At the upper end of a flat aluminium sleeve, an 8 mm anodised leg has to slide without rattling while towing presses it front to back with about 80 N. The sleeve's bore is 13 × 10 mm, with a 5 mm hole through each 1 mm side wall, 5.8 mm from the end; outside, the sleeve is 12 mm deep and passes between rails 15.4 mm apart. A plug on the leg comes up the bore and must be stopped 22 mm inside the end, pulling on this piece as it does; when stowed, the leg's bend comes within 3 mm of the sleeve's end. Needed: 200,000 a year, for indoor use, run dry.

Dry sliding and a snap fit both point to acetal, injection moulded. The bore is 8.2 mm at the mouth and widens slightly inward, so the leg is guided at the very end of the sleeve.

A 15 × 12 mm flange seats on the sleeve's end. It is 2 mm thick, to stay clear of the leg's bend, and narrow enough to pass the rails. The body is 12.8 × 9.85 mm and reaches 22 mm down, where its end stops the plug.

Two arms, 1.2 mm thick, carry pegs that reach 0.75 mm into the side holes. The pegs are ramped on the side that enters first, so they snap in. The arms point back toward the mouth, so the plug's pull drives the pegs deeper into the holes.

CAD program (OpenSCAD, mm):

```openscad
/* Bush. Guides a leg in its sleeve's mouth, and stops the plug.
Drawn upside down: z = 0 is the sleeve's upper end, and +z runs down into the sleeve. */

$fn = 96;
eps = 0.01;

DRAFT = 0.5;
TUBE_W = 21;
TUBE_D = 12;
ROD_D = 8;
BORE_W = 13;
BORE_D = 10;
WAIST = 15;

// what fits inside the sleeve
INSERT_W = BORE_W - 0.2;
INSERT_D = BORE_D - 0.15;
POST_W = 6;
ROOT_R = 0.5;

// the anchor that holds the bush
RING = 1.5;
HEAD = 2.5;
ARM_T = 1.2;
SLIT = 1.5;
PEG_AT = 5.8;
BARB = 0.75;

BUSH_L = 22;
BUSH_BORE = ROD_D + 0.2;
FLANGE_T = 2;
HOLE_D = 5;

function slope(angle) = tan(angle);

module both_sides(axis) {
    children();
    mirror(axis) children();
}

// A block between two heights that has the given size at z = 0 and widens upward by the draft.
module drafted_block(size, from, to, draft) {
    lower = size + 2 * from * slope(draft) * [1, 1];
    upper = size + 2 * to * slope(draft) * [1, 1];
    translate([0, 0, from])
        linear_extrude(height = to - from, scale = [upper[0] / lower[0], upper[1] / lower[1]])
            square(lower, center = true);
}

// The same with rounded corners, whose radius is r at z = 0.
module drafted_round_block(size, r, from, to, draft) {
    hull()
        for (x = [-1, 1], y = [-1, 1])
            translate([x * (size[0] / 2 - r), y * (size[1] / 2 - r), from])
                cylinder(h = to - from, r1 = r + from * slope(draft), r2 = r + to * slope(draft));
}

module chamfered_rect(w, d, c) {
    hull() {
        square([w - 2 * c, d], center = true);
        square([w, d - 2 * c], center = true);
    }
}

// The piece that enters the sleeve: a ring on z = 0, a post and a head with two arms. Its corners are cut back,
// and its upper end, which leads the way, is tapered.
module insert(length, post) {
    half = INSERT_W / 2;
    height = INSERT_D / 2;
    inner = half - ARM_T;
    bottom = RING + SLIT / 3;
    top = length - HEAD;

    intersection() {
        difference() {
            hull()
                both_sides([0, 1, 0])
                    rotate([90, 0, 0])
                        translate([0, (length - 1) / 2, 0])
                            drafted_block([INSERT_W, length + 1], 0, height, -DRAFT);

            // the openings widen towards the front and back
            both_sides([0, 1, 0])
                both_sides([1, 0, 0])
                    rotate([90, 0, 0]) {
                        // the slits between ring and arms
                        translate([(post + WAIST) / 4, RING + SLIT / 2, 0])
                            drafted_block([(WAIST - post) / 2, SLIT], -eps, height + eps, DRAFT);

                        // the gaps between post and arms, rounded at the head and running out into the slits
                        translate([(post / 2 + inner) / 2, (bottom + top) / 2, 0])
                            drafted_round_block([inner - post / 2, top - bottom], ROOT_R,
                                                -eps, height + eps, DRAFT);
                    }
        }

        // the envelope
        hull() {
            translate([0, 0, -FLANGE_T])
                linear_extrude(height = length - 1.5 + FLANGE_T)
                    chamfered_rect(INSERT_W + 0.1, INSERT_D + 0.1, 0.7);
            translate([0, 0, length])
                linear_extrude(height = eps)
                    offset(delta = -0.4)
                        chamfered_rect(INSERT_W + 0.1, INSERT_D + 0.1, 0.7);
        }
    }
}

// What holds the bush in the sleeve: a ring on z = 0, a post and a head, whose arms point back to the
// sleeve's end, so that a pull drives their ramped pegs deeper into its holes.
module anchor(length, post) {
    half = INSERT_W / 2;
    radius = HOLE_D / 2 - 0.3;
    root = half - 0.3;
    top = BORE_W / 2 + BARB;
    z = PEG_AT + 0.2;  // 0.5 to spare at the catch

    insert(length, post);

    // the pegs
    both_sides([1, 0, 0])
        intersection() {
            rotate([90, 0, 0])
                linear_extrude(height = 2 * HOLE_D, center = true)
                    polygon([
                        [root, z - radius - eps],
                        [top, z - radius - eps],
                        [top, z - 1],
                        [root, z + radius + 1]
                    ]);
            translate([0, 0, z])
                rotate([0, 90, 0])
                    cylinder(h = TUBE_W / 2, r = radius);
        }
}

// A bore that is narrowest at z and widens upward by half the usual draft.
module leg_bore(diameter, z) {
    translate([0, 0, z - eps])
        cylinder(h = 60, r1 = diameter / 2, r2 = diameter / 2 + 60 * slope(DRAFT / 2));
}

module flange() {
    translate([0, 0, -FLANGE_T])
        linear_extrude(height = FLANGE_T)
            offset(r = 1)
                offset(delta = -1)
                    square([WAIST, TUBE_D], center = true);
}

module bush() {
    difference() {
        union() {
            anchor(BUSH_L, POST_W);
            flange();
        }
        leg_bore(BUSH_BORE, -FLANGE_T);
    }
}

bush();
```
